Signal cables cross a live mains filter board on their way to the control card. We need an earthed screen between them that also guides the cables. Measure from the midpoint of two M4 threads, 48 mm apart, on the front of a steel shield; y is up, z forward. The shield ends at y -27, and there is nothing to fasten to below it.

The board covers x -48 to 72 and y -134 to -34, with its face at z -19.4. Leave at least 34 mm free above that face. A plug at x 62, y -58 must stay within reach, and so must the terminal screws, whose key enters at y -156. Up to z 50 the space is free. One per drive makes 4,000 a year.

The screen can be held at one end only, so it is a stiffened cantilever. A foot with two M4 holes lies on the shield, and a step lifts the roof by 16 mm. That leaves 35.4 mm above the board.

The roof is 76 mm wide, from x -38 to 38, which leaves the plug at x 62 free but also the board's right edge open. Its sides turn up into lips 10 mm high. They stiffen the long span and keep the cables on top; six 4 mm holes take cable ties. At the lower end an apron 24 mm deep hangs just past the board's edge, at y -143, 12 mm short of the terminal keys.

Galvanised steel, 1.5 mm thick, earths itself through the foot. Laser cutting and folding need no tool of its own at this number.

CAD program (CadQuery, mm):

```python
"""Filter cover. It screens the filter board, and leads the signal cables over it between its lips.

y counts from the drive's lower rim, so the midpoint of the two screws lies at y 314; x and z count from that midpoint.
"""

import cadquery as cq

CLEAR = {3: 3.4, 4: 4.5, 5: 5.5, 6: 6.6}  # clearance holes
SHEET_T = 1.5
FILTER_COVER_W, FILTER_COVER_Y = 76, (172, 302, 322)  # lower edge, step, end of the foot
FILTER_COVER_RISE, FILTER_COVER_APRON, FILTER_COVER_LIP = 16, 24, 10
FILTER_COVER_SCREWS = [(s * 24, 314) for s in (-1, 1)]
TIE_HOLE = 4
TIE_SPAN = 9

(low, knee, high), half, rise = FILTER_COVER_Y, FILTER_COVER_W / 2, FILTER_COVER_RISE

# Apron, top, step and foot
near = [(low, rise - FILTER_COVER_APRON), (low, rise), (knee, rise), (knee, 0), (high, 0)]
far = [
    (low - SHEET_T, rise - FILTER_COVER_APRON),
    (low - SHEET_T, rise + SHEET_T),
    (knee + SHEET_T, rise + SHEET_T),
    (knee + SHEET_T, SHEET_T),
    (high, SHEET_T),
]
cover = cq.Workplane("YZ").polyline(near + far[::-1]).close().extrude(half - 3 * SHEET_T, both=True)
for inner, outer in [(near[1], far[1]), (near[2], far[2]), (far[3], near[3])]:
    cover = cover.edges(cq.selectors.NearestToPointSelector((0, *inner))).fillet(SHEET_T)
    cover = cover.edges(cq.selectors.NearestToPointSelector((0, *outer))).fillet(2 * SHEET_T)

# Channel with the two lips
length, middle = knee - low - 16, (low + knee) / 2
channel = (
    cq.Workplane("XY", origin=(0, middle, rise))
    .box(FILTER_COVER_W, length, FILTER_COVER_LIP, centered=(True, True, False))
    .edges("|Y and <Z")
    .fillet(2 * SHEET_T)
)
inside = (
    cq.Workplane("XY", origin=(0, middle, rise + SHEET_T))
    .box(FILTER_COVER_W - 2 * SHEET_T, length, FILTER_COVER_LIP, centered=(True, True, False))
    .edges("|Y and <Z")
    .fillet(SHEET_T)
)
cover = cover.union(channel.cut(inside))

# Screw holes and cable tie holes
result = (
    cover.copyWorkplane(cq.Workplane("XY", origin=(0, 0, rise + FILTER_COVER_LIP)))
    .pushPoints(FILTER_COVER_SCREWS)
    .hole(CLEAR[4])
    .copyWorkplane(cq.Workplane("XY", origin=(0, 0, rise + FILTER_COVER_LIP)))
    .pushPoints([(k * 2 * TIE_SPAN, y) for k in (-1, 0, 1) for y in (low + 20, knee - 20)])
    .hole(TIE_HOLE)
)
```
